A small servo motor turns a robot's forearm through a toothed belt and a strain-wave gear. This is the driven pulley, on the gear's hollow input shaft.

- Shaft: 26 mm outside, 21 bore, with a 3 mm wide key whose back stands 14.2 mm from the axis. Cables run through the bore, so the shaft's end must stay open.
- Belt: 3 mm pitch HTD, 6 wide, 168 long; its middle runs 5.5 mm from the shaft's free end.
- Motor pulley: 25 teeth, 34.5 mm away, with a 28 mm flange on the side of our shaft's free end.
- Ratio 1.6 to 1, slowing down.
- The gear's wall is 16 mm from the shaft's free end.
- Up to 1.54 N m and 2,800 rpm, both ways.
- The belt has to go on with this pulley in place, over the shaft's free end; the motor comes in after it, with its own pulley on.
- 500 a year; general machine tools only.

A ratio of 1.6 on 25 teeth gives 40 teeth, a pitch diameter of 38.2 mm. The pull is only 1.54 / 0.0191 = 81 N, so 6061 aluminium is strong enough and adds little inertia. The blank is turned, the teeth are milled and the keyway is broached.

The pulley has one flange, 42.4 mm across, on the gear's side. A second one would foul the motor pulley's: their radii add up to 35.3 mm on 34.5 mm centres. With one on each pulley, at opposite sides, the belt is still held both ways and slips on over our open end. The motor pulley then slides into the loop, its own open end first.

The toothed part is 7.5 mm wide for the 6 mm belt, and the whole pulley 9 mm. An M3 set screw goes in through a tooth, about square to the key. Between bore and tooth floor there is 4.4 mm, so a screw 4 mm long stays below the belt.

The part in FreeCAD (millimetres):

```python
"""J4 input pulley.

z = 0 is the flange's outer face, on the gear's side; z rises toward the shaft's free end, which lies at z = 10.75.
"""

import math
import FreeCAD as App
import Part
from FreeCAD import Vector

X = Vector(1, 0, 0)
Z = Vector(0, 0, 1)
LEAD_IN = 0.5
KEY_ROOM = 0.2
PULLEY_RIM, PULLEY_LIP = 1.5, 2.5

pitch, offset, groove, depth, wide, screw = 3, 0.38, 2, 1.3, 7.5, 3  # HTD3
teeth, bore = 40, 26
key, back = 3, 14.2  # DIN 6885 key's width, and its back from the axis

pitch_d = teeth * pitch / math.pi
tip_r = pitch_d / 2 - offset
length = PULLEY_RIM + wide
groove_r = tip_r - depth + groove / 2  # from the axis to the centre of a groove's round floor


def turned(point, angle):
    return App.Rotation(Z, angle).multVec(point)


def half_section(points):
    """The face that a turned shape is revolved from; its points are (diameter, z)."""
    corners = [Vector(d / 2, 0, z) for d, z in points]
    return Part.Face(Part.makePolygon(corners + corners[:1]))


def collar(bore, length):
    """A plain bore with both edges broken."""
    return [(bore + 2 * LEAD_IN, 0), (bore, LEAD_IN), (bore, length - LEAD_IN), (bore + 2 * LEAD_IN, length)]


def crest_centre():
    """Of the round between the groove on the x axis and the next tooth's tip, which spares the belt a sharp edge."""
    return turned(X * groove_r, math.degrees(2 * math.asin(depth / 2 / groove_r)))


def tooth_outline():
    """Round floors, round crests and the tip circle, each tangent to the next."""
    floor, crest, step = X * groove_r, crest_centre(), 360 / teeth
    flank = floor + (crest - floor).normalize() * (groove / 2)
    tip = turned(X * tip_r, math.degrees(math.atan2(crest.y, crest.x)))
    middle = crest + ((flank + tip) * 0.5 - crest).normalize() * (tip - crest).Length
    half = [floor - X * (groove / 2), flank, middle, tip]
    one = [Vector(p.x, -p.y, 0) for p in half[:0:-1]] + half + [turned(X * tip_r, step / 2)]
    points = [turned(p, k * step) for k in range(teeth) for p in one] + one[:1]
    return Part.Face(Part.Wire([Part.Arc(*points[k:k + 3]).toShape() for k in range(0, len(points) - 1, 2)]))


def set_screw_spot():
    """Through a tooth, about square to the key."""
    a = 2 * math.pi * (teeth // 4 + 0.5) / teeth
    return Vector(math.cos(a), math.sin(a), 0), Z * (PULLEY_RIM + wide / 2)


flange = Part.makeCylinder(round(2 * tip_r, 2) / 2 + PULLEY_LIP, PULLEY_RIM)
toothed = tooth_outline()
toothed.translate(Z * PULLEY_RIM)
wheel = flange.fuse(toothed.extrude(Z * wide)).removeSplitter()

inside = half_section([(0, 0)] + collar(bore, length) + [(0, length)])
wheel = wheel.cut(inside.revolve(Vector(0, 0, 0), Z, 360))
wheel = wheel.cut(Part.makeBox(back + KEY_ROOM, key, length, Vector(0, -key / 2, 0)))

way, middle = set_screw_spot()
wheel = wheel.cut(Part.makeCylinder(screw / 2, tip_r + 1, middle, way))

result = wheel.removeSplitter()
Part.show(result)
```
